The output end of a ball-shaped toy motor hub needs a half housing, 20,000 a year, that also carries the output's front bearing against 33 N across. With z from the ball's centre toward the output, it meets the rear half at z = 0 on a 25.6 mm radius and half-encloses four round plates, set 90° apart and square to z, each with a 15.95 mm radius neck, a tongue of 16.9 mm radius up to 17.0 mm out, and a lip seated 18.55 to 19.2 mm out that widens from 16.35 to 16.9 mm radius. The tongue is at most 24 mm wide, with a 2.2 mm notch 5 mm off its middle, and the plate at +x has its lip cut back to y = 15.95, which leaves room for this part's gate. A turning 7.1 mm sleeve ends at z = 24, with an 8.4 mm shoulder at 17.9; four 4.8 mm friction pins enter on an 8 mm radius round it, with 6.2 mm collars 0.8 mm deep and barbs that catch 7.2 mm down; and four 2 mm screws at x, y = ±8 arrive from behind, tips at z = 17.5, through a motor carrier that seats at z = 11.7, or 8.7 at (−8, 8).

Everything but the plates lies along z, so this is an ABS injection moulding drawn along z without slides. The core forms the half windows, tubes and bosses in a 1.6 mm wall.

The cavity forms the pin holes. Their draft then runs the useful way: 4.85 mm at z = 16.8, where the barbs catch, and wider toward the mouth.

The bearing bore is drawn from behind, so it is narrowest, 7.3 mm, at the output face. That puts the support as near the wheel as possible. A step at z = 18.1 stops the sleeve's shoulder with 0.2 mm of play when an axle is pulled.

The screw bosses are 4.2 mm across. Their pilots narrow from 1.69 mm at z = 11.7 to 1.5 mm at z = 22.4, and the screws reach 5.8 mm into them, where they are 1.59 mm. The boss at (−8, 8) is 3 mm longer, so the carrier seats only one way. At the seam, a 1 mm lap centres the rear half and one key clocks it.

The model, in FreeCAD:

```python
"""Front shell."""

import FreeCAD as App
import Part
from FreeCAD import Vector
from math import radians, sqrt, tan

PITCH = 8
PIN_D = 4.85
PIN_COLLAR_D = 6.2
PIN_COLLAR_H = 0.8
PIN_GRIP = 6.4
WALL, RIB, DRAFT, ROOT_FILLET = 1.6, 1, 0.5, 0.5
FIT, RUN, LOOSE = 0.1, 0.15, 0.2  # play a side: seated, running, free
LEAD_IN, SMALL_LEAD_IN = 0.3, 0.2  # entry chamfers
BALL_R = 25.6
SEAT = 19.2
SEAM_BREAK = 0.1
ROOM_R = BALL_R - WALL
LAP_R, LAP_H = 24.7, 1  # step that laps the seam
WINDOW_R, LEDGE = 16.05, 17.1  # opening for each plate and the ledge behind it
STEP, STEP_R = 18.55, 16.35  # step in the window that the plate's lip bears on
GATE_LAND = 6  # flat for the gate, under the edge of the plate at +x; it runs out in the window's arch, so that it draws
KEY_AT, KEY_W = 5, 2  # rib that clocks each plate
CORNER_RIB_R = 20.2  # ribs behind the four narrow strips between the windows
SEAM_KEY_L, SEAM_KEY_H = 2.6, 3  # one of them reaches across the seam and clocks the rear shell
NOSE_ROOT, NOSE_FACE, NOSE_R, NOSE_BLEND, NOSE_EDGE = 20, 24, 13.2, 5, 0.8
NOSE_ROOM_ROOT, NOSE_ROOM_R = 18.9, 12.4
PIN_TUBE_D, BEARING_TUBE_D = 6.9, 10.4
PIN_TUBE_END = NOSE_FACE - PIN_COLLAR_H - PIN_GRIP
MOUTH_EDGE = 0.2
BOSS_D, BOSS_END, PILOT_D, PILOT_DEPTH, WEB_END = 4.2, 11.7, 1.5, 10.7, 19
SCREW_SPAN = 2 * PITCH  # between the four screws, in x and in y
KEY_BOSS_AT, KEY_BOSS_END = (-SCREW_SPAN / 2, SCREW_SPAN / 2), 8.7  # one longer boss clocks the motor carrier
SCREW_HOLE_D = 2.3
PLATE_R = 16.9
TONGUE_END = 16
SLEEVE_D = 7.1
HUB_D = 8.4
HUB_SHOULDER = 17.9
ORIGIN, X, Z = Vector(0, 0, 0), Vector(1, 0, 0), Vector(0, 0, 1)


def around(shape, start=0):
    """Four copies of a shape, a quarter turn apart about z."""
    return [shape.rotated(ORIGIN, Z, start + turn) for turn in (0, 90, 180, 270)]


def rim(part, z, radius):
    """The circles of a part that lie at height z and have this radius, give or take the draft."""
    circles = [e for e in part.Edges if isinstance(e.Curve, Part.Circle)]
    return [e for e in circles
            if abs(e.Curve.Axis.z) > 0.999 and abs(e.Curve.Center.z - z) < 1e-3 and abs(e.Curve.Radius - radius) < 0.06]


def post(d, start, end):
    """A drafted round post or core pin, d across at its free end at height start, and wider toward its root at end."""
    root = d / 2 + abs(end - start) * tan(radians(DRAFT))
    return Part.makeCone(d / 2, root, abs(end - start), Vector(0, 0, start), Vector(0, 0, end - start))


def drafted_block(x0, x1, width, height, taper):
    """A block that stands on z = 0, centred in y; its four sides lean inward by taper."""
    y, lean = width / 2, height * tan(radians(taper))
    block = Part.makeWedge(x0, 0, -y, -y + lean, x0 + lean, x1, height, y, y - lean, x1 - lean)
    return block.rotated(ORIGIN, X, 90)


def dome_section(radius, root, top_r, top, blend, edge, seam=0):
    """Half of the ball's section: an arc from the seam up to root, then straight to the flat top."""
    foot = Vector(sqrt(radius**2 - root**2), 0, root)
    tip = Vector(top_r, 0, top)
    along = (tip - foot).normalize()
    out = Vector(along.z, 0, -along.x)

    # Hollow blend between the arc and the straight flank
    rise = foot.dot(along)
    shift = sqrt(rise**2 + 2 * blend * (radius - foot.dot(out))) - rise
    flank_start = foot + along * shift
    blend_centre = flank_start + out * blend
    arc_end = blend_centre * (radius / (radius + blend))
    to_middle = ((arc_end - blend_centre) + (flank_start - blend_centre)).normalize()
    blend_middle = blend_centre + to_middle * blend

    # Rounded edge of the flat top
    setback = edge * sqrt((1 + along.x) / (1 - along.x))
    flank_end = tip - along * setback
    top_start = tip - X * setback
    edge_centre = top_start - Z * edge
    edge_middle = edge_centre + (tip - edge_centre).normalize() * edge

    arc_start = Vector(sqrt(radius**2 - seam**2), 0, seam)
    arc_middle = (arc_start + arc_end).normalize() * radius
    points = [top_start, Vector(0, 0, top), ORIGIN, Vector(radius - seam, 0, 0)]
    if seam:
        points.append(arc_start)
    edges = [
        Part.Arc(arc_start, arc_middle, arc_end).toShape(),
        Part.Arc(arc_end, blend_middle, flank_start).toShape(),
        Part.LineSegment(flank_start, flank_end).toShape(),
        Part.Arc(flank_end, edge_middle, top_start).toShape(),
    ]
    return Part.Face(Part.Wire(edges + Part.makePolygon(points).Edges))


def skin(section):
    """The section turned about z, with four flats for the plates."""
    flats = Part.makeBox(2 * SEAT, 2 * SEAT, BALL_R, Vector(-SEAT, -SEAT, 0))
    return section.revolve(ORIGIN, Z, 360).common(flats)


def room(section):
    """The section turned about z, between four drafted ledges"""
    width = 2 * (LEDGE + PLATE_R * tan(radians(DRAFT)))
    ledges = drafted_block(-width / 2, width / 2, width, BALL_R, DRAFT)
    return section.rotated(ORIGIN, Z, 45).revolve(ORIGIN, Z, 360).common(ledges)


def front_skin():
    return skin(dome_section(BALL_R, NOSE_ROOT, NOSE_R, NOSE_FACE, NOSE_BLEND, NOSE_EDGE, SEAM_BREAK))


def half_shell(outside, inside, down):
    """The wall, four half windows with their keys, the gate land at +x, and corner ribs.
    With down = -1, as here, the gate land lies at +y."""
    ball = Part.makeSphere(BALL_R - WALL / 2)
    rib = drafted_block(CORNER_RIB_R, BALL_R, RIB, SEAT, -DRAFT)
    ribs = [r.common(ball) for r in around(rib, 45)]

    outline = [(TONGUE_END, 0), (TONGUE_END, WINDOW_R), (STEP, WINDOW_R), (STEP, STEP_R + FIT), (SEAT, PLATE_R + FIT), (SEAT, 0), (TONGUE_END, 0)]
    window = Part.Face(Part.makePolygon([Vector(x, y, 0) for x, y in outline])).revolve(ORIGIN, X, 360)

    land_w = 2 * (PLATE_R - WINDOW_R)
    gate_land = Part.makeBox(SEAT - STEP, land_w, GATE_LAND, Vector(STEP, -down * PLATE_R - land_w / 2, 0)).common(outside)

    key = Part.makeBox(RIB + 2 * FIT, KEY_W, 2 * WALL, Vector(LEDGE - RIB, KEY_AT - KEY_W / 2, WINDOW_R - WALL))
    shell = outside.cut(inside).fuse(around(key)).removeSplitter()
    shell = shell.cut(around(window))
    return shell.fuse([gate_land] + ribs).removeSplitter()


def boss_ends():
    """Place of each screw boss, and the height at which it meets the motor carrier."""
    places = [(x * SCREW_SPAN / 2, y * SCREW_SPAN / 2) for x in (-1, 1) for y in (-1, 1)]
    return [(at, KEY_BOSS_END if at == KEY_BOSS_AT else BOSS_END) for at in places]


ceiling = NOSE_FACE - WALL
inside = room(dome_section(ROOM_R, NOSE_ROOM_ROOT, NOSE_ROOM_R, ceiling, NOSE_BLEND + WALL, ROOT_FILLET))
pin_tube = post(PIN_TUBE_D, PIN_TUBE_END, ceiling)
pin_tube = pin_tube.makeChamfer(LEAD_IN, rim(pin_tube, PIN_TUBE_END, PIN_TUBE_D / 2))
shell = half_shell(front_skin(), inside, -1)

# Lap at the seam
ring = Part.Face(Part.Wire(Part.makeCircle(LAP_R))).cut(Part.Face(Part.Wire(Part.makeCircle(ROOM_R))))
seam_faces = [f for f in shell.Faces if f.CenterOfMass.z < 1e-3]
lap = [piece.extrude(Vector(0, 0, -LAP_H)) for f in seam_faces for piece in f.common(ring).Faces]
shell = shell.fuse(lap).removeSplitter()

# Key across the seam
seam_key = Part.makeBox(SEAM_KEY_L, RIB, SEAM_KEY_H, Vector(CORNER_RIB_R, -RIB / 2, -SEAM_KEY_H))
shell = shell.fuse(seam_key.rotated(ORIGIN, Z, 135)).removeSplitter()

# Bearing tube, pin tubes, screw bosses and their webs
bearing_tube = post(BEARING_TUBE_D, PIN_TUBE_END, ceiling)
pin_tubes = around(pin_tube.translated(Vector(-PITCH, 0, 0)))
bosses = [post(BOSS_D, end, ceiling).translated(Vector(*at, 0)) for at, end in boss_ends()]
web = drafted_block(PITCH - RIB / 2, PITCH + RIB / 2, SCREW_SPAN, ceiling - WEB_END, -DRAFT)
webs = around(web.translated(Vector(0, 0, WEB_END)))
shell = shell.fuse([bearing_tube] + pin_tubes + bosses + webs).removeSplitter()
pilot = post(PILOT_D, BOSS_END + PILOT_DEPTH, BOSS_END)
shell = shell.cut([pilot.translated(Vector(*at, 0)) for at, end in boss_ends()])
shell = shell.cut(post(SCREW_HOLE_D, BOSS_END, KEY_BOSS_END).translated(Vector(*KEY_BOSS_AT, 0)))
shell = shell.makeChamfer(
    SMALL_LEAD_IN,
    rim(shell, BOSS_END, BOSS_D / 2) + rim(shell, KEY_BOSS_END, BOSS_D / 2) + rim(shell, BOSS_END, PILOT_D / 2 + FIT),
)

# Four pin holes, narrowest at the inner edge, where a pin's barbs catch
pin_hole = post(PIN_D, PIN_TUBE_END, NOSE_FACE - PIN_COLLAR_H).translated(Vector(PITCH, 0, 0))
collar_hole = post(PIN_COLLAR_D, NOSE_FACE - PIN_COLLAR_H, NOSE_FACE).translated(Vector(PITCH, 0, 0))
shell = shell.cut(around(pin_hole)).cut(around(collar_hole))
shell = shell.makeFillet(
    MOUTH_EDGE,
    rim(shell, NOSE_FACE, PIN_COLLAR_D / 2) + rim(shell, NOSE_FACE - PIN_COLLAR_H, PIN_D / 2),
)

# Front bearing of the turning sleeve
shell = shell.cut(post(SLEEVE_D + 2 * FIT, NOSE_FACE, PIN_TUBE_END))
thrust_face = HUB_SHOULDER + LOOSE
shell = shell.cut(post(HUB_D + 2 * LOOSE, thrust_face, PIN_TUBE_END))
shell = shell.makeChamfer(SMALL_LEAD_IN, rim(shell, thrust_face, SLEEVE_D / 2 + RUN))

result = shell
Part.show(result)
```
